Before a cryogenic pump is opened or reused, warm nitrogen must reach the inside of its cold shield. This part takes it there from the purge fitting.

- The fitting has a 6.40 mm bore, 5 mm deep; its inner end is the datum. The part is welded in, and nothing else supports it.
- From there it runs straight through a tee and the base plate, both 15.85 mm in bore. Roughing gas uses the same passage, so most of it must stay open.
- The shield's floor lies from 228.1 to 229.6 mm from the datum, with a 12 mm hole on the same axis. The gas must come out beyond it. Touching the shield would leak heat into it.
- 50 L/min of nitrogen at 65 °C; otherwise vacuum to 10⁻⁹ mbar. Any attitude.
- 600 pumps a year, one in each.

Stock 1/4-inch 304L tube does this with one saw cut. It is 6.35 mm outside, with a 0.9 mm wall, and fits the fitting's bore with 0.05 mm of play.

The length is 243 mm: 5 mm in the fitting and 238 mm beyond it, so the mouth stands 8.4 mm inside the shield's floor. In the 12 mm hole there is 2.8 mm of space all round. Lying level, the free end sags by only 0.0012 N/mm × 238⁴ / (8 × 193,000 × 58.8) = 0.04 mm, so it needs no support near the shield. But before it is welded, the play in the fitting lets it lean by 0.05 / 5 × 230 = 2.3 mm there, which would leave only 0.5 mm of space. So a jig must hold the free end within 1 mm of the fitting's axis until the weld is cold.

The bore is 4.55 mm. At 50 L/min the gas moves at 833 cm³/s / 16.3 mm² = 51 m/s, and friction costs roughly 0.03 × 243 / 4.55 × ½ × 1.0 × 51² = 2,100 Pa, or 0.02 bar. The tube takes 32 of the passage's 197 mm², which leaves 84% for roughing.

The model, in OpenSCAD:

```openscad
// Purge tube. z = 0 is its end in the fitting, 5 mm before the datum; z points toward the shield.

$fn = 96;

PURGE_D = 6.35;
PURGE_WALL = 0.9;
PURGE_L = 243;

eps = 0.01;

inner = PURGE_D - 2 * PURGE_WALL;
outer = PURGE_D;
length = PURGE_L;

difference() {
    cylinder(d = outer, h = length);
    translate([0, 0, -eps])
        cylinder(d = inner, h = length + 2 * eps);
}
```
